- Carries the rotor of a drone's outrunner motor at up to 7,200 rpm.
- Heights are from the motor's mounting face.
- Two 4 × 9 × 4 mm bearings, at 1.5 to 5.5 and 9 to 13 mm, with a loose spacer between. Inner rings are 5.6 mm outside.
- The rotor's bell has a 4.00 mm bore from 14.2 to 17.5 mm, and must never come off.
- The propeller's hub centres on this piece: 4.0 mm bore, 17.5 to 21 mm. A bar crosses above at 26.5 mm.
- From below, an M2 × 5 screw with a 1 mm washer against the lower inner ring clamps both rings and the spacer.
- Thrust: 14 N, upwards in some motors and downwards in others. Drive torque passes from bell to propeller directly.
- Outdoors, unsealed. 360 a year.

Thrust comes from both directions, so the bearings must be clamped and not just slid on. A 5.4 mm collar between 13 and 14.2 mm gives the upper ring something to be pulled against. It stays inside the ring's 5.6 mm, clear of the outer ring. The lower end stops at 2 mm, half a millimetre inside the lower ring; if it stood proud, the screw would tighten on the shaft and leave the rings loose.

One nominal 4 mm needs three fits. The bearing length is 3.99 mm and slides in. The bell's seat is 4.03 mm and presses: with 2.5 mm at full diameter, even at 50 MPa and a friction of 0.1 it holds about 160 N, against 14. The propeller's pilot is 3.95 mm, so that the hub comes off by hand.

These hundredths call for grinding. The shaft is turned from 420 stainless with stock left on, tapped, hardened to 48 HRC and ground. That steel also copes with damp.

A wheel can't grind a sharp inside corner, and the radius that it leaves at the collar would keep the upper ring and the bell from seating. So each side of the collar has a relief groove, 0.5 mm wide and 0.1 mm deep below the finished diameter, turned before hardening. The one on the bell's side shortens the full seat from 3 mm to 2.5, which costs about 30 N of hold.

The model, in FreeCAD:

```python
"""Motor shaft."""

import FreeCAD as App
import Part
from FreeCAD import Vector

BEARING_W = 4
BEARING_AT = (1.5, 9)
SHAFT_D = 4
SHAFT_SHORT = 0.5
BELL_UNDER, BELL_TOP, SHAFT_TOP, COLLAR_D = 14.2, 17.5, 25, 5.4


def turned(profile):
    """A solid of revolution about z from (radius, height) corners."""
    points = [Vector(r, 0, z) for r, z in profile]
    face = Part.Face(Part.makePolygon(points + points[:1]))
    return face.revolve(Vector(0, 0, 0), Vector(0, 0, 1), 360)


JOURNAL_D, PRESS_D, PILOT_D, SHAFT_TAP = SHAFT_D - 0.01, SHAFT_D + 0.03, SHAFT_D - 0.05, (5.5, 7.5)
SHAFT_END, SHAFT_COLLAR = BEARING_AT[0] + SHAFT_SHORT, (BEARING_AT[1] + BEARING_W, BELL_UNDER)
RELIEF_W, RELIEF_DEPTH = 0.5, 0.1  # a groove on each side of the collar, in which the grinding wheel runs out


def make_motor_shaft():
    end = SHAFT_END
    shaft = turned([
        (0, end), (JOURNAL_D / 2 - 0.3, end), (JOURNAL_D / 2, end + 0.3), (JOURNAL_D / 2, SHAFT_COLLAR[0] - RELIEF_W),
        (JOURNAL_D / 2 - RELIEF_DEPTH, SHAFT_COLLAR[0] - RELIEF_W), (JOURNAL_D / 2 - RELIEF_DEPTH, SHAFT_COLLAR[0]),
        (COLLAR_D / 2, SHAFT_COLLAR[0]), (COLLAR_D / 2, BELL_UNDER),
        (PRESS_D / 2 - RELIEF_DEPTH, BELL_UNDER), (PRESS_D / 2 - RELIEF_DEPTH, BELL_UNDER + RELIEF_W),
        (PRESS_D / 2, BELL_UNDER + RELIEF_W),
        (PRESS_D / 2, BELL_TOP - 0.3), (PILOT_D / 2, BELL_TOP), (PILOT_D / 2, SHAFT_TOP - 0.3),
        (PILOT_D / 2 - 0.3, SHAFT_TOP), (0, SHAFT_TOP)])
    shaft = shaft.cut(Part.makeCylinder(2 / 2, SHAFT_TAP[0], Vector(0, 0, end)))
    shaft = shaft.cut(Part.makeCylinder(1.6 / 2, SHAFT_TAP[1], Vector(0, 0, end)))
    return shaft


result = make_motor_shaft()
Part.show(result)
```
